A bucket seat in a moving cockpit is held by four M8 screws, and each screw ends in one of these. It is welded on a 10 mm steel plate; 18 mm above that plate lies the underside of a 2 mm sheet cover, on which the seat's 30 mm feet stand. The screw comes down through an 11 mm hole in the cover and reaches 14 mm below its underside. Each point takes up to 1,000 N downward, or 700 N of pull when the pilot leans back. Yearly need: 240, for dry rooms.

The seat's load should go straight down to the plate and not bend the thin cover. A solid round between the two does that, so its height is the full gap of 18 mm. When the screw is tight, the cover is clamped between seat and steel.

I make it 30 across, the same as the seat's foot, so the sheet is backed wherever the foot presses. At 1,000 N the ring sees only 1,000/657 = 1.5 MPa.

An M8 thread runs right through, and the screw uses 14 mm of it, far more than 700 N needs. S235 bar welds well to the plate. Facing, chamfering and tapping are all lathe work.

CAD program (FreeCAD, mm):

```python
"""Seat boss."""

import FreeCAD as App
import Part
from FreeCAD import Vector

SHEET = 2
PLATE = 10
LEAD_IN = 0.5
SQUARE = 50
TUBE_D = 42
HOOP_Z = 423
DECK_T = 3
DECK_UNDER = HOOP_Z + TUBE_D / 2
DECK_Z = DECK_UNDER + DECK_T
PLINTH_H = 77
PLINTH_Z = DECK_Z + PLINTH_H
PLATFORM_Z = DECK_UNDER + SQUARE
BOSS_D, BOSS_H = 30, PLINTH_Z - SHEET - PLATFORM_Z - PLATE


def ring(outside, inside, height):
    return Part.makeCylinder(outside / 2, height).cut(Part.makeCylinder(inside / 2, height))


boss = ring(BOSS_D, 8, BOSS_H)
rims = [e for e in boss.Edges
        if isinstance(e.Curve, Part.Circle) and abs(e.Curve.Radius - BOSS_D / 2) < 0.01]
boss = boss.makeChamfer(LEAD_IN, rims)

result = boss
Part.show(result)
```
